A badge reel hangs on a pocket edge, collar or belt by a clip on its back. Positions are from the screw's axis; depths are from the case's back face.

- The clip is held by one screw with a head 4 mm across and 0.6 mm high, driven from behind after the clip is in place. Nothing of the head may catch cloth.
- Seat: flat, between ribs 11.4 mm apart and 0.7 mm high. At the screw, a conical recess 0.6 mm deep narrows to 4.7 mm.
- Below the screw, a middle rib begins at 4.9 mm and runs down to a bead, 0.7 mm high, at 11.25 mm. The clip must press on the bead.
- Cloth: from thin shirting to 3 mm belt, pushed on from above with one hand.
- Loads: a downward snatch of 20 N; turning torque of about 26 N mm when the cord is drawn sideways.
- Room behind the case: 9 mm.
- Worn against clothing, so no sharp corners and no rust.
- 50,000 a year.

I make the clip from one strip of spring steel, 0.5 x 11 mm. It is blanked and formed soft, then hardened, tumbled and nickel plated. Within four hours of plating it is baked at about 200 °C for several hours, to drive out hydrogen that could crack the hardened steel under its lasting preload. The fold has 2 mm inside radii, four thicknesses.

The foot lies between the ribs, which take the torque. It rises 10 mm above the screw and folds over, so a downward snatch bears on the fold. The leaf leans in at 12° to touch the bead, then flares out to leave a mouth of about 4 mm. The clip stands 5.6 mm off the case.

This is the fitted shape. The leaf is formed 4° further closed, so it grips thin cloth too, with an estimated 4 N. The foot ends only 4.5 mm below the screw, so that the loose leaf can pass its end.

A dimple 0.6 mm deep sinks the screw's head flush with the foot. A 4.5 mm hole in the leaf, in line with the screw, lets head and driver through. The free corners have 3 mm radii.

CAD program (FreeCAD, mm):

```python
"""Clip. x runs up the foot from the screw, y points at the shell, z across."""

from math import cos, radians, sin

import FreeCAD as App
import Part
from FreeCAD import Vector

HEAD_H = 0.6
SCREW_HOLE = 2.2
RIB_H = 0.7
CLIP_T, CLIP_W, CLIP_R, CLIP_CORNER, DRIVER_HOLE, DIMPLE_D = 0.5, 11, 2.25, 3, 4.5, 4.4
CLIP_RISE = 10
CLIP_BACK = 0.6
CLIP_LEAN = 12
TIP_ANGLE, TIP_R, TIP_L = 45, 3, 5  # a mouth of 4 mm
LEAN = radians(CLIP_LEAN)
LEAF_L = (CLIP_BACK + CLIP_R * (1 + cos(LEAN)) - TIP_R * (1 - cos(LEAN)) - RIB_H) / sin(LEAN)
DRIVER_AT = (CLIP_RISE - CLIP_R * sin(LEAN)) / cos(LEAN)  # along the leaf, over the screw
CLIP_FOOT = 4.5  # below the screw: short, so that the leaf, bent further than it sits, passes its end
CLIP_PATH = [(CLIP_FOOT + CLIP_RISE, -90, CLIP_R), (CLIP_BACK, -90 - CLIP_LEAN, CLIP_R), (LEAF_L, TIP_ANGLE, TIP_R), (TIP_L, 0, 0)]


def polar(length, heading):
    """A vector in XY."""
    return Vector(length * cos(radians(heading)), length * sin(radians(heading)), 0)


def side_line(start, heading, path, offset):
    """The edges of a strip's side in XY, offset to the left of its centre line,
    from rows of (straight, angle to the left, radius)."""
    edges = []
    at = start + polar(offset, heading + 90)
    for straight, angle, radius in path:
        if straight:
            end = at + polar(straight, heading)
            edges.append(Part.LineSegment(at, end).toShape())
            at = end
        if angle:
            r = radius - offset if angle > 0 else radius + offset
            middle = at + polar(2 * r * sin(radians(abs(angle)) / 4), heading + angle / 4)
            end = at + polar(2 * r * sin(radians(abs(angle)) / 2), heading + angle / 2)
            edges.append(Part.Arc(at, middle, end).toShape())
            at = end
            heading += angle
    return edges


start = Vector(-CLIP_FOOT, -CLIP_T / 2, -CLIP_W / 2)
left = side_line(start, 0, CLIP_PATH, CLIP_T / 2)
right = side_line(start, 0, CLIP_PATH, -CLIP_T / 2)
foot_end, tip_end = [
    Part.LineSegment(left[i].Vertexes[i].Point, right[i].Vertexes[i].Point).toShape()
    for i in (0, -1)
]
outline = Part.Wire(left + [tip_end] + right[::-1] + [foot_end])
clip = Part.Face(outline).extrude(Vector(0, 0, CLIP_W))
# the corners of both ends
clip = clip.makeFillet(CLIP_CORNER, [e for e in clip.Edges if abs(e.Length - CLIP_T) < 1e-4])

# dimple
dimple = Part.makeCone(DIMPLE_D / 2 + HEAD_H, DIMPLE_D / 2, HEAD_H, Vector(0, 0, 0), Vector(0, 1, 0))
screw_hole = Part.makeCylinder(SCREW_HOLE / 2, HEAD_H, Vector(0, 0, 0), Vector(0, 1, 0))
clip = clip.fuse(dimple).cut(dimple.translated(Vector(0, -CLIP_T, 0))).cut(screw_hole)

driver_y = DRIVER_AT * sin(LEAN) - CLIP_T / 2 - CLIP_R - CLIP_BACK - CLIP_R * cos(LEAN)
driver_pos = Vector(0, driver_y, 0)
driver_dir = Vector(sin(LEAN), cos(LEAN), 0)
driver_hole = Part.makeCylinder(DRIVER_HOLE / 2, CLIP_T, driver_pos, driver_dir).fuse(
    Part.makeCylinder(DRIVER_HOLE / 2, CLIP_T, driver_pos, -driver_dir)
)

result = clip.cut(driver_hole)
Part.show(result)
```
